The back of a robot cell needs a fixed guard that people can see through. Datum: the left edge of the frame's base (x = 0) and the floor.

- Opening to cover: x 0 to 1,450, height 880 to 2,310 mm. The frame's right edge is at x = 1,600.
- Ten fixing points at x 80, 440, 800, 1,160 and 1,520, at heights 845 and 2,355. Each has a Ø12 neck that passes through the guard and is 12.1 mm long.
- The left edge enters a slot 12.8 mm wide, whose bottom is at x = 3.
- A 100 N push in the middle may bend it by 25 mm at most.
- It must be free to grow with heat, and stand up to knocks and coolant mist.
- 30 a year.

Polycarbonate is clear and takes knocks without shattering. Coolant can craze it and make it brittle, so the sheet must be hard-coated on both faces, and a pane that crazes must be replaced. The slot suits 12 mm sheet. Necks of 12.1 mm don't: such sheet may be 5% thicker, 12.6 mm, and the screws would then clamp it, so that it can't grow. The necks' designer is therefore asked to make them 12.7 mm long before the pane is fitted, which leaves the thickest sheet 0.1 mm of play. The pane itself stays the same. As a strip held at top and bottom, 1,510 mm apart, it bends about 14 mm under 100 N in the middle. That counts its full width, so it is to be tested.

The pane is 1,592 × 1,570 mm and weighs about 36 kg. It overlaps the opening by 65 mm below and 75 mm above, which leaves 30 mm of sheet beyond the centre of each hole. Its left edge stops 1 mm short of the slot's bottom, which is room for about 19 °C if the pane alone warms.

The ten holes are Ø15 round Ø12 necks, so there the sheet can move 1.5 mm any way as it warms. It is too wide for our saw and router, and a laser would char sheet this thick, so the sheet's supplier saws it to size. The holes are drilled cold from a template, to keep heat-stressed edges away from the fixings.

CAD program (CadQuery, mm):

```python
"""Rear pane, drawn lying flat: X is the brief's x, Y the height above the floor, Z the thickness."""

import cadquery as cq

LENGTH = 1600
DECK, CEILING = 880, 2310
PANE_T = 12
PANE_HOLE = 15
SLIDER_START = 4
REAR_SCREWS = [(x, z) for x in (80, 440, 800, 1160, 1520) for z in (DECK - 35, CEILING + 45)]

low, high = REAR_SCREWS[0][1] - 30, REAR_SCREWS[1][1] + 30

result = (
    cq.Workplane("XY")
    .moveTo(SLIDER_START, low)
    .lineTo(LENGTH - 4, low)
    .lineTo(LENGTH - 4, high)
    .lineTo(SLIDER_START, high)
    .close()
    .pushPoints(REAR_SCREWS)
    .circle(PANE_HOLE / 2)
    .extrude(PANE_T)
)
```
